- Anchors the inner end of a hairspring to a gauge's pointer shaft. The spring takes up the play in the gears.
- Datum: the front face of the shaft's pinion.
- Shaft: a 3.02 mm seat that reaches 4.3 mm forward of the pinion. The part goes on from the front and must neither slip nor creep.
- Spring: strip 0.05 mm thick and 0.8 mm wide, lying 1.7 to 2.5 mm forward of the pinion. Its inner tail is straight, 4.4 mm long, and passes 2.1 mm from the axis. The innermost coil runs 4.3 mm from the axis and must stay free.
- A bearing plate begins 4.5 mm forward of the pinion.
- Torque: about 0.08 N·mm (estimate), so 0.08 / 2.1 = 0.04 N on the tail.
- 40,000 a year, for dry running at -40 to +60 °C.

The strip is only 0.05 mm thick and is pulled with 0.04 N, so it needs a gentle grip at an exact place, with no screw. A slit that is pinched shut gives that.

- **Body:** a ring of stainless 304, 6 mm across and 2.5 mm long. Pushed against the pinion, its front end is level with the strip's front edge. The innermost coil clears it by 1.3 mm.
- **Bore:** 3 mm, reamed, for a 0.02 mm press fit on the shaft. A 0.2 mm chamfer at the rear starts it over the seat.
- **Slit:** it runs along a chord 2.1 mm from the axis, where the straight tail passes, so the strip isn't kinked. 0.6 mm of metal is left to the bore.
- **Lip:** the slit is cut 0.4 mm wide, so the strip drops in, and 1.6 mm deep. The outer lip is then bent in over the first 0.8 mm, the strip's full width; the rest of the depth lets it bend.

It is drilled, reamed and parted off from bar, then slit.

CAD program (build123d, mm):

```python
"""Collet. It is pressed home against the pinion.

Z = 0 is its front end and Z runs to the rear, so the pinion's front face is at Z = 2.5.
The constants that end in _Z are depths in the gauge.
"""

from build123d import *

SEAT_D = 3
SECTOR_T = 1
SECTOR_Z = 29.8
PINION_W = 3
HAIR_T = 0.05
HAIR_Z = 26.3
SLIT_W, SLIT_DEPTH, SLIT_GRIP = 0.4, 1.6, 0.8  # pinched shut on the hairspring's inner tail
COLLET_D = 6
COLLET_SLIT_X = 2.1
COLLET_CHAMFER = 0.2
PINION_Z = SECTOR_Z + (SECTOR_T - PINION_W) / 2
COLLET_STEPS = [(COLLET_D, PINION_Z - HAIR_Z)]
ON_FLOOR = (Align.CENTER, Align.CENTER, Align.MIN)


def stepped(steps):
    """Cylinders stacked along Z."""
    with BuildPart() as stack:
        z = 0
        for diameter, length in steps:
            with Locations((0, 0, z)):
                Cylinder(diameter / 2, length, align=ON_FLOOR)
            z += length
    return stack.part


def collet_ring():
    with BuildPart() as ring:
        add(stepped(COLLET_STEPS))
        with Locations((0, 0, PINION_Z - HAIR_Z)):
            CounterSinkHole(SEAT_D / 2, SEAT_D / 2 + COLLET_CHAMFER, counter_sink_angle=90)
    return ring.part


piece = collet_ring()
x = COLLET_SLIT_X

shut = SLIT_W - HAIR_T
lip = piece.faces().sort_by(Axis.Z)[0].split(Plane.YZ.offset(x + SLIT_W))
with BuildPart() as anchor:
    add(piece)
    with Locations((x, 0)):
        Box(COLLET_D, COLLET_D, SLIT_DEPTH, align=(Align.MIN, Align.CENTER, Align.MIN), mode=Mode.SUBTRACT)
    loft([Pos(0, 0, SLIT_DEPTH) * lip, Pos(-shut, 0, SLIT_GRIP) * lip, Pos(-shut, 0, 0) * lip], ruled=True)

result = anchor.part
```
